Job: stop a hydraulic swivel's spindle from turning, without pushing it sideways, since its seals need it to float.

The spindle stands upright through a housing floor. It is 76 mm in diameter with two flats, 64 mm apart, that start just below the floor and run up. Take its axis as the origin, the flats at y ±32. The floor offers two M10 threads at x 64, y ±30, for 30 mm screws.

A motor pedestal's flat face stands at x −42.5. Hose fittings leave the flats with their centres 56 mm above the floor, so keep below 40 mm. The spindle is lowered in first, so your part has to come in afterwards from +x.

Seal friction may reach 100 N m, in both directions. The place is sheltered but damp. Yearly need: 120.

Because the part arrives from the side after the spindle is in, it is a fork with an open slot. The slot is 64.6 mm wide, 0.3 mm more than the flats on each side, and its throat stops 2 mm short of the spindle's round. The spindle can float but not turn.

The arms end at x −15, well clear of the pedestal. Under 100 N m the spindle's flats bear at points 31.5 mm apart along x, with 3.2 kN each. An arm 19.7 mm wide and 12 mm thick, loaded 51 mm from its root, then sees about 210 MPa, so S355 is enough.

The throat's corners have 8 mm radii where that stress peaks. The screw holes are 12 mm, so the fork can be centred on the flats before tightening. It is one flat laser-cut plate, painted.

CAD program (FreeCAD, mm):

```python
"""Swivel fork."""

import FreeCAD as App
import Part
from FreeCAD import Vector

SIDES = (-1, 1)
SPINDLE_HEAD_D = 76
SPINDLE_FLAT = 32
FORK_T, FORK_HALF, FORK_FROM, FORK_TO, FORK_BOLTS = 12, 52, -15, 84, [(64, side * 30) for side in SIDES]

slot, throat = SPINDLE_FLAT + 0.3, SPINDLE_HEAD_D / 2 + 2

# corners (x, y, rounding)
corners = [(FORK_FROM, -FORK_HALF, 4), (FORK_TO, -FORK_HALF, 15), (FORK_TO, FORK_HALF, 15), (FORK_FROM, FORK_HALF, 4),
           (FORK_FROM, slot, 4), (throat, slot, 8), (throat, -slot, 8), (FORK_FROM, -slot, 4)]
points = [Vector(x, y, 0) for x, y, rounding in corners]
fork = Part.Face(Part.makePolygon(points + points[:1])).extrude(Vector(0, 0, FORK_T))

for radius in (4, 8, 15):
    middles = [Vector(x, y, FORK_T / 2) for x, y, rounding in corners if rounding == radius]
    edges = [e for e in fork.Edges if any(e.CenterOfMass.distanceToPoint(m) < 0.01 for m in middles)]
    fork = fork.makeFillet(radius, edges)

for x, y in FORK_BOLTS:
    fork = fork.cut(Part.makeCylinder(FORK_T / 2, FORK_T + 2, Vector(x, y, -1)))

result = fork
Part.show(result)
```
